On each side of a runway sweeper a folding air nozzle takes air from a central box, carries it outward and turns it round, so that it blows back under the machine. With the nozzle down, measured from the machine's centreline and the pavement, the box ends 770 mm out with its top at 520 mm, the nozzle's floor sheet lies at 206 to 210 mm and runs out to 2,500 mm, and two upright side plates stand 584 mm apart. This part closes the top, the tip and the underside between them; it may reach 3 m out and 700 mm high, the fan's pressure is 0.1 bar, stiffeners lead the hinge and cylinder loads into the side plates, and 80 are needed a year.

Air at over 100 m/s shouldn't meet a seam where it turns, so roof, tip and lower lip are one sheet. I cut it by laser from S235 and form it on the brake, where the large curves are made in small steps.

From the box the sheet climbs to 660 mm, which gives the air more height on its way out. At the tip, about 2,900 mm out, it comes down and round with radii of 250, 150 and 60 mm. The lip runs back inward at 70 mm and ends at 2,400. Between it and the floor sheet the mouth is 132 mm high.

At 0.1 bar a strip 584 mm wide bends with 426 N mm per mm. A 4 mm sheet then sees 160 MPa. At 3 mm it would be 284 MPa and yield.

The part in build123d (millimetres):

```python
"""Nozzle wrap."""

import math
from functools import cache
from build123d import *

def sin(angle):
    return math.sin(math.radians(angle))


def cos(angle):
    return math.cos(math.radians(angle))


def row(count, pitch, centre=0):
    return [centre + (k - (count - 1) / 2) * pitch for k in range(count)]


LUG_REACH = 70
SHORT_LINK = 420
NOZZLE_RISE = 200
NOZZLE_X = -13650
DUCT_PIN_X = NOZZLE_X + math.sqrt(SHORT_LINK**2 - (NOZZLE_RISE / 2) ** 2)
DUCT_X = (DUCT_PIN_X + LUG_REACH, -12580)
DUCT_W = DUCT_X[1] - DUCT_X[0]
SKIRT_Z = 70
SHOULDER_Z = 520
DUCT_Y = 770
NOZZLE_Y = (DUCT_Y + 2, 2910)
NOZZLE_ROOF, NOZZLE_KNEE, MOUTH_Y = 660, 1120, (2400, 2500)
NOZZLE = [(2680, SKIRT_Z, 60), (NOZZLE_Y[1], 330, 150), (2840, NOZZLE_ROOF, 250), (NOZZLE_KNEE, NOZZLE_ROOF, 60), (NOZZLE_Y[0], SHOULDER_Z)]


def wire(points, radii, closed):
    """Straights from point to point, with a tangent arc at each corner that has a radius."""
    turns = []
    for k, (p, r) in enumerate(zip(points, radii)):
        if not r or not closed and k in (0, len(points) - 1):
            turns.append((p, None, p))
            continue
        a, b = (points[k - 1] - p).normalized(), (points[(k + 1) % len(points)] - p).normalized()
        half = a.get_angle(b) / 2
        reach = r * cos(half) / sin(half)
        turns.append((p + a * reach, p + (a + b).normalized() * (r / sin(half) - r), p + b * reach))
    edges = []
    for k, (start, middle, end) in enumerate(turns):
        if middle is not None:
            edges.append(Edge.make_three_point_arc(start, middle, end))
        if closed or k < len(turns) - 1:
            onward = turns[(k + 1) % len(turns)][0]
            if (onward - end).length > 1e-4:
                edges.append(Edge.make_line(end, onward))
    return Wire(edges)


def contour(corners):
    return wire([Vector(c[0], c[1]) for c in corners], [c[2] if len(c) > 2 else 0 for c in corners], True)


def station(axis, span):
    """The sketch plane from which an extrusion covers the span."""
    return Plane.XZ.offset(-max(span)) if axis == "y" else {"x": Plane.YZ, "z": Plane.XY}[axis].offset(min(span))


def prism(axis, span, wires, mode, at):
    plane = Plane(at * station(axis, span).location)
    extrude([plane * Face(w) for w in wires], abs(span[1] - span[0]), dir=plane.z_dir, mode=mode)


def slab(axis, span, *outlines, mode=Mode.ADD, at=Location()):
    prism(axis, span, [contour(o) for o in outlines], mode, at)


def shifted(path, by, t=0):
    """The path moved to its left. Its radii are the inside ones of a sheet that lies between 0 and t to the left."""
    ways = [(Vector(b[0], b[1]) - Vector(a[0], a[1])).normalized() for a, b in zip(path, path[1:])]
    out = []
    for corner, a, b in zip(path, [ways[0], *ways], [*ways, ways[-1]]):
        mitre = Vector(-a.Y - b.Y, a.X + b.X) * (by / (1 + a.dot(b)))
        r = corner[2] + (t - by if a.cross(b).Z > 0 else by) if len(corner) > 2 else 0
        out.append((corner[0] + mitre.X, corner[1] + mitre.Y, r))
    return out


def folded(axis, span, t, path, mode=Mode.ADD, at=Location()):
    """Bent or rolled sheet, which lies to the left of the path."""
    slab(axis, span, shifted(path, 0, t) + shifted(path, t, t)[::-1], mode=mode, at=at)


@cache
def make_nozzle_wrap():
    """Turns the air round at the tip, so that it blows back under the machine."""
    with BuildPart() as p:
        folded("x", row(2, DUCT_W - 8), 4, [(MOUTH_Y[0], SKIRT_Z), *NOZZLE])
    return p.part


result = make_nozzle_wrap()
```
